Design the tongue of a quarter-turn lock that keeps a 3 kg panel door shut on a robot's plastic shell.

The lock's plug ends in a 7 mm square, 1.8 mm long, with an M4 thread in its middle for a screw and a 9 mm washer. With the door shut, the shell's edge lies 30 mm below the lock's axis, and the edge's back face is a little under 1 mm in front of the shoulder where the square begins. The tongue points down when locked and turns 90° to free the door. A person may tug at the locked door with 30 N. We build 300 robots a year.

Because the shell's back face and the plug's shoulder nearly line up, the tongue can stay flat, with no joggle to fold. It is laser-cut from 2 mm S235 and zinced.

Two millimetres is also what the square asks for: the plate stands 0.2 mm above its end, so the washer clamps the tongue and not the plug. The hole is 7.2 mm square, so it slips on without filing.

The tongue is 16 mm wide, and its round tip ends 38 mm from the axis, 8 mm behind the shell's edge. That is enough to hold when the plastic gives a little.

The weak place is beside the square, where 8.8 mm of width remains. A 30 N tug acts about 34 mm out: 1.0 N m on a modulus of 5.9 mm³ is 174 MPa, below the yield of 235.

The part in CadQuery (millimetres):

```python
"""Lock cam. Points down, toward -y, behind the shell's rim."""

import cadquery as cq

LOCK_CAM = 30


result = (
    cq.Workplane("XY")
    .center(0, -LOCK_CAM / 2)
    .slot2D(LOCK_CAM + 16, 16, 90)
    .center(0, LOCK_CAM / 2)
    .rect(7.2, 7.2)
    .extrude(2)
)
```
